A vacuum nipple ends in a QF100 band-clamp flange. Design that flange, taking its seal face as datum.

- Clamp side: 134 mm across, cylindrical rim 8.2 mm deep, then a back sloping at 15 degrees.
- A centring ring fits a 102.2 mm bore at the seal face.
- The steel tube behind is 114.3 mm outside and 108.3 mm inside. Its last 7.3 mm is turned to 113 mm, and its end stands 5 mm from the seal face.
- The joint to the tube is permanent and leaves no gap open to the vacuum of 1e-8 mbar.
- Yearly need: 300.

I turn the ring from 304 hollow bar in two chuckings, one for the seal side and one for the socket. 304 welds readily to the tube.

The socket is 113.2 mm wide and 7 mm deep, so the tube drops in with 0.2 mm of play and stops on a 5 mm thick lip. That lip sets the nipple's length without a jig. The 102.2 mm bore runs right through the lip, which therefore stands 3 mm inside the tube's bore. This makes an open corner for a weld on the vacuum side, and the gap in the socket stays on the air side.

Behind the sloping back a 116.8 mm heel leaves 1.8 mm of wall round the socket. The flange ends 12 mm from the seal face. Chamfers open the ring's bore and the socket's mouth.

The part in CadQuery (millimetres):

```python
"""QF flange."""

from math import radians, tan
import cadquery as cq

EDGE = 0.3  # broken edges
SPIGOT_D = 113  # the ends are turned, since the pipe is sold to 1% of its diameter
SOCKET_D = SPIGOT_D + 0.2
SOCKET_CHAMFER = 1.3
CENTRING_D = 102.2  # takes the size 100 centring ring
CLAMP_ANGLE = 15
QF_D, QF_RIM, QF_T, QF_HEEL_D = 134, 8.2, 12, 116.8
QF_LIP = 5
QF_MOUTH = 0.7
QF_HEEL = QF_RIM + (QF_D - QF_HEEL_D) / 2 * tan(radians(CLAMP_ANGLE))


def turned(*points):
    """Revolves an outline of (diameter, place along the axis) about Z."""
    outline = [(d / 2, z) for d, z in points]
    return cq.Workplane("XZ").polyline(outline).close().revolve(360, (0, 0, 0), (0, 1, 0))


flange = (
    turned((0, 0), (QF_D, 0), (QF_D, QF_RIM), (QF_HEEL_D, QF_HEEL), (QF_HEEL_D, QF_T), (0, QF_T))
    .faces(">Z").workplane(origin=(0, 0, QF_T))
    .cboreHole(CENTRING_D, SOCKET_D, QF_T - QF_LIP)
)
flange = flange.faces("<Z").edges(cq.selectors.RadiusNthSelector(-1)).chamfer(EDGE)
flange = flange.faces("<Z").edges(cq.selectors.RadiusNthSelector(0)).chamfer(QF_MOUTH)
flange = flange.faces(">Z").edges(cq.selectors.RadiusNthSelector(0)).chamfer(SOCKET_CHAMFER)

result = flange
```
